This rib closes the left end of a drone's centre wing, where the removable outer panel butts on. The panel rises by 6 degrees.

Places are from the wing's middle (x, outward), trailing edge (y) and flat underside (z). The section is 320 long and about 38 high. The 0.8 mm skins end at x 588, and so does a square spar tube of 25 mm, centred at y 208, z 13.4. A 21.85 mm square joiner comes out of it and carries the bending. The panel's face crosses x 594 at the underside and x 590 at z 38.

Square to that face, the rib holds:
- at y 266, z 17: an 8 mm steel dowel. It takes about 60 N sideways, and the panel's lock pulls it outward with up to 1 kN.
- at y 160, z 17: a connector, 14 mm across and 12 long with a 1 mm flat toward the nose, floating in a 1.5 mm sponge sleeve. Its leads go inboard.

Rain and spray reach the joint. 30 a year.

The panel's angle leaves a wedge to fill, and two seats stand at 6 degrees to everything else. Printed nylon gives all that in one piece without tooling; it is painted where it shows.

The outer flange has the wing's full section and fills the wedge: 5.7 mm thick at the underside, 1.7 mm at the top. Behind it, a body 10 mm deep fits inside the skins and gives them a wide bond.

The dowel goes 20 mm deep into a 16 mm boss. Its bond area is π x 8 x 20 = 503 mm², so a pull of 1 kN makes 2 MPa. The hole has a floor, which sets how far the dowel stands out.

The flange's opening for the joiner is 23 mm wide and 23.5 mm high, so the flange overlaps the spar tube's end by 1 mm on each side and below, and by 0.5 mm above. The connector's seat is 17.2 mm across, with a flat that clocks it, and has a 10 mm hole for the leads.

Four lightening holes are sunk from inboard only, so the outer face stays shut against rain.

CAD program (CadQuery, mm):

```python
"""Left joint rib. It is built as the right one, with x outward, then mirrored: the finished part lies at negative x."""

import math
import cadquery as cq

GLUE = 0.1  # bond line
SKIN = 0.8
INSIDE = SKIN + GLUE
FOIL = [(0, 0), (0.339, 0.085), (0.574, 0.114), (0.748, 0.119), (0.853, 0.109), (0.946, 0.084), (1.022, 0.035), (0.966, 0.01), (0.856, 0), (0, 0)]
FOIL_RADII = [1.3, 2, 1.05, 0.45, 0.3, 0.02, 0.13, 1.6]
EDGE_CUT = 6.5
CHORD, CENTRE_HALF, JOINT_X, JOINT_Z, DIHEDRAL = 320, 588, 590, 38, 6
TUBE = 25
TUBE_Y = 208
CABLE_Y = 160
LOCK_Y = 266
DOWEL_Z = 17
DOWEL_D = 8
DOWEL_IN = 20
PLUG_D = 14
PLUG_LENGTH = 12
FLOAT = 1.5
KEY_FLAT = 1  # every connector half and its seat have a flat so deep, toward the nose
RIGHT = (1, 0, 0)


def block(xs, ys, zs):
    size = (xs[1] - xs[0], ys[1] - ys[0], zs[1] - zs[0])
    return cq.Workplane("XY").box(*size, centered=False).translate((xs[0], ys[0], zs[0]))


def boss(at, way, d, length):
    return cq.Workplane(cq.Plane(origin=at, normal=way)).circle(d / 2).extrude(length)


def keyed(plane, d, length):
    """A round with a flat toward the plane's y."""
    flat = d / 2 - KEY_FLAT
    half = math.sqrt((d / 2) ** 2 - flat**2)
    return cq.Workplane(plane).moveTo(-half, flat).threePointArc((0, -d / 2), (half, flat)).close().extrude(length)


def foil(station):
    edge, chord = station
    return [cq.Vector(edge - EDGE_CUT + u * (chord + EDGE_CUT), w * (chord + EDGE_CUT), 0) for u, w in FOIL], [r * (chord + EDGE_CUT) for r in FOIL_RADII]


def outline(section, wall, aft):
    """A section's contour, wall inside its skin and cut off at y = aft: a start, three points for each arc, an end."""
    corners, radii = section
    ways = [(b - a).normalized() for a, b in zip(corners, corners[1:])]
    inward = [cq.Vector(w.y, -w.x, 0) for w in ways]
    ends = [p + w * ((aft - p.x) / w.x) for p, w in ((corners[0] + inward[0] * wall, ways[0]), (corners[-1] + inward[-1] * wall, ways[-1]))]
    points = []
    for k, r in enumerate(radii):
        centre = corners[k + 1] - ways[k] * (r * math.tan(ways[k].getAngle(ways[k + 1]) / 2)) + inward[k] * r
        points += [centre - n.normalized() * (r - wall) for n in (inward[k], inward[k] + inward[k + 1], inward[k + 1])]
    return [(p.x, p.y) for p in (ends[0], *points, ends[1])]


def prism(section, x0, x1, wall=0.0):
    """The closed outline from x0 to x1; one that lies inside a skin ends where it is 1.3 thick."""
    points = outline(section, wall, section[0][0].x + (5 + 8.2 * wall if wall > 0 else EDGE_CUT))
    profile = cq.Workplane("YZ", origin=(x0, 0, 0)).moveTo(*points[0])
    for k in range(1, len(points) - 1, 3):
        profile = profile.lineTo(*points[k]).threePointArc(points[k + 1], points[k + 2])
    return profile.lineTo(*points[-1]).close().extrude(x1 - x0)


TUBE_Z = INSIDE + TUBE / 2
SLEEVE_BORE = PLUG_D + 2 * (FLOAT + GLUE)
PANEL_SEAT = cq.Location((JOINT_X, 0, JOINT_Z), (0, 1, 0), -DIHEDRAL) * cq.Location((0, 0, -JOINT_Z))
ROOT_RIB = 10
JOINT_RIB_HOLES = [(70, 9, 9), (96, 12, 16), (128, 15, 20), (240, 19, 16)]


def make_right_joint_rib():
    """Closes the centre wing; its flange fills the wedge that the dihedral opens."""
    joint, section, flange = cq.Plane(PANEL_SEAT), foil((0, CHORD)), CENTRE_HALF + 2 * GLUE
    at, way = joint.toWorldCoords, joint.xDir
    beyond = cq.Workplane(cq.Plane(origin=at((-GLUE, 0, 0)), normal=way)).rect(1000, 1000).extrude(30)
    port = cq.Plane(origin=at((-PLUG_LENGTH - GLUE, CABLE_Y, DOWEL_Z)), xDir=joint.zDir * -1, normal=way)
    part = (
        prism(section, flange, JOINT_X + 10)
        .cut(beyond)
        .union(prism(section, CENTRE_HALF - ROOT_RIB, flange, INSIDE))
        .union(boss(at((-DOWEL_IN - 2, LOCK_Y, DOWEL_Z)), way, 16, 12))
        .cut(block((CENTRE_HALF - ROOT_RIB - 1, flange), (TUBE_Y - TUBE / 2 - GLUE, TUBE_Y + TUBE / 2 + GLUE), (INSIDE - GLUE, INSIDE + TUBE + GLUE)))
        .cut(block((CENTRE_HALF, JOINT_X + 10), (TUBE_Y - 11.5, TUBE_Y + 11.5), (TUBE_Z - 11.5, TUBE_Z + 12)))
        .cut(boss(at((-DOWEL_IN, LOCK_Y, DOWEL_Z)), way, DOWEL_D + GLUE, 30))
        .cut(keyed(port, SLEEVE_BORE, 30))
        .cut(boss(at((-30, CABLE_Y, DOWEL_Z)), way, 10, 30))
    )
    for y, z, d in JOINT_RIB_HOLES:
        part = part.cut(boss((CENTRE_HALF - ROOT_RIB, y, z), RIGHT, d, ROOT_RIB))
    return part


result = make_right_joint_rib().mirror("YZ")
```
